Behind each low service hatch of a robot's 1.5 mm steel body sits a frame that hangs the hatch, seals it and gives its lock something to pull on. The hatch is 450 mm wide, 340 high and 21.5 deep, in an opening 2.5 mm larger on every side, and weighs about 2.2 kg. Measured from its edges and the body's outer face, it pivots 9 mm in and 9 mm back on the 6 mm tips of two upright M8 screws, held in weld nuts on the frame's outside; its lock lies 43 mm from the other edge, with a 40 mm cam that sweeps 30 mm back. A foam strip 12 wide and 10 thick is to be squeezed to 7 by the hatch's rim, and an M12 proximity switch with a 4 mm range must see the hatch shut. Road spray reaches it; 300 a year.

The frame is a pan with a window, laser cut from 1.5 mm DC01 and bent. That is the skin's own thickness, which makes the weld between them easier. Flanges only as long as their bends would leave a slit of 2.1 mm at each of the four corners, ahead of the foam, so spray would run past the seal into the body. Such a slit is also wider than the sheet is thick, and poor to weld across. Above the bends I therefore run the flanges on until they stand 0.3 mm apart. The corners are then welded shut over the flanges' full depth, along with the small hole left between the bends, before the body is painted.

Depth follows from the seal. The hatch's rim is 21.5 mm back and the foam is 7 thick when shut, so the foam's seat lies at 28.5 mm and the frame's rear face at 30, where the cam works. The flanges end at the skin's inner face.

At the sides I leave 7 mm between hatch and flange. The hatch's front corner swings on a radius of 12.7 mm about the pivot and comes 3.7 mm past its own edge, which leaves 3.3 mm. The rear corner, on a radius of 15.4 mm, swings inward to 24.4 mm back and presses the foam beside the hinge to 4.1 mm on its way. Above and below nothing swings out, so 2.5 mm is enough. There, 8.4 mm holes pass the hinge screws.

The window is 426 x 316 mm: a 12 mm lap all round carries the foam and gives the cam its hold. A tab 26 mm wide reaches into the window, clear of the cam, with a 12.3 mm hole for the switch.

The model, in build123d:

```python
"""Hatch rebate."""

from build123d import *

def pair(half, middle=0):
    return middle - half, middle + half


Y = Vector(0, 1, 0)
Z = Vector(0, 0, 1)
ON_BASE = (Align.CENTER, Align.CENTER, Align.MIN)
SKIN_T = 1.5
HATCH = (450, 340, 43)
DOOR_GAP = 2.5
DOOR_PIVOT = 9
REBATE_DEEP = 30
REBATE_LAP = 12
REBATE_ROOM = 7
CORNER_GAP = 0.2  # each flange ends this far short of its neighbour's inner face
LOCK_CAM = 40
SWITCH_D = 12
SWITCH_IN = 32
SWITCH_Y = 100
SWITCH_TAB = 26


def at(point, up=Z, along=None):
    """A place with its z axis along up and its x axis along along."""
    return Location(Plane(point, x_dir=along, z_dir=up))


def holes(d, starts, way, depth, mode=Mode.SUBTRACT):
    """Round holes in the part that is being built."""
    with Locations(*[at(start, way) for start in starts]):
        Cylinder(d / 2, depth, align=ON_BASE, mode=mode)


def outline(corners, plane=Plane.XY):
    """A sketch through corners (x, y) or (x, y, radius)."""
    with BuildSketch(plane) as sketch:
        Polygon(*[corner[:2] for corner in corners], align=None)
        for x, y, *radius in corners:
            if radius:
                fillet(sketch.vertices().sort_by_distance((x, y, 0))[0], radius[0])
    return sketch.sketch


def folded(line, t, radii=None, plane=Plane.XY):
    """The section of a strip of thickness t that is bent along this middle line; radii are inside, t if left out."""
    points = [Vector(*p) for p in line]
    ways = [(b - a).normalized() for a, b in zip(points, points[1:])]
    sides = [[], []]
    for k, point in enumerate(points):
        before, after = ways[max(k - 1, 0)], ways[min(k, len(ways) - 1)]
        mitre = Z.cross(before + after) / (1 + before.dot(after)) * t / 2
        turn = before.cross(after).Z
        for side, sign in zip(sides, (1, -1)):
            radius = [(radii[k - 1] if radii else t) + (t if turn * sign < 0 else 0)] if abs(turn) > 0.01 else []
            side.append((*tuple(point + mitre * sign)[:2], *radius))
    return outline(sides[0] + sides[1][::-1], plane)


def pan(length, width, depth, t, z=0, way=1):
    """A sheet with its outer face at z and four flanges that stand along way, in the part that is being built."""
    for plane, span, run in ((Plane.XZ, length, width), (Plane.YZ, width, length)):
        edge, bottom, rim = (span - t) / 2, z + way * t / 2, z + way * depth
        extrude(folded([(-edge, rim), (-edge, bottom), (edge, bottom), (edge, rim)], t, plane=plane), run / 2 - 2 * t, both=True)


def make_rebate(width, height, lock):
    """The frame behind a door: it carries the seal and the hinge pins, and the lock's cam reaches behind it."""
    lock_lap = max(REBATE_LAP, lock - LOCK_CAM + 8)
    with BuildPart() as rebate:
        pan(width + 2 * (REBATE_ROOM + SKIN_T), height + 2 * (DOOR_GAP + SKIN_T), REBATE_DEEP - SKIN_T, SKIN_T, -REBATE_DEEP)
        # Above their bends the flanges run on until they nearly meet; the welds that shut the corners are not drawn
        x, y, bend_top, high = width / 2 + REBATE_ROOM, height / 2 + DOOR_GAP, 2 * SKIN_T - REBATE_DEEP, REBATE_DEEP - 3 * SKIN_T
        for side in (-1, 1):
            with Locations((side * (x + SKIN_T / 2), 0, bend_top)):
                Box(SKIN_T, 2 * (y - CORNER_GAP), high, align=ON_BASE)
            with Locations((0, side * (y + SKIN_T / 2), bend_top)):
                Box(2 * (x - CORNER_GAP), SKIN_T, high, align=ON_BASE)
        with BuildSketch(Plane.XY.offset(-REBATE_DEEP)):
            with Locations(((REBATE_LAP - lock_lap) / 2, 0)):
                RectangleRounded(width - REBATE_LAP - lock_lap, height - 2 * REBATE_LAP, 5)
        extrude(amount=SKIN_T, mode=Mode.SUBTRACT)
        x, (y0, y1) = width / 2 - SWITCH_IN, pair(SWITCH_TAB / 2, SWITCH_Y)
        extrude(outline([(width / 2, y0), (width / 2, y1), (x - SWITCH_TAB / 2, y1, 5), (x - SWITCH_TAB / 2, y0, 5)], Plane.XY.offset(-REBATE_DEEP)), SKIN_T, Z)
        holes(SWITCH_D + 0.3, [(x, SWITCH_Y, -REBATE_DEEP)], Z, SKIN_T)
        holes(8.4, [(DOOR_PIVOT - width / 2, -height, -DOOR_PIVOT)], Y, 2 * height)
    return rebate.part


result = make_rebate(*HATCH)
```
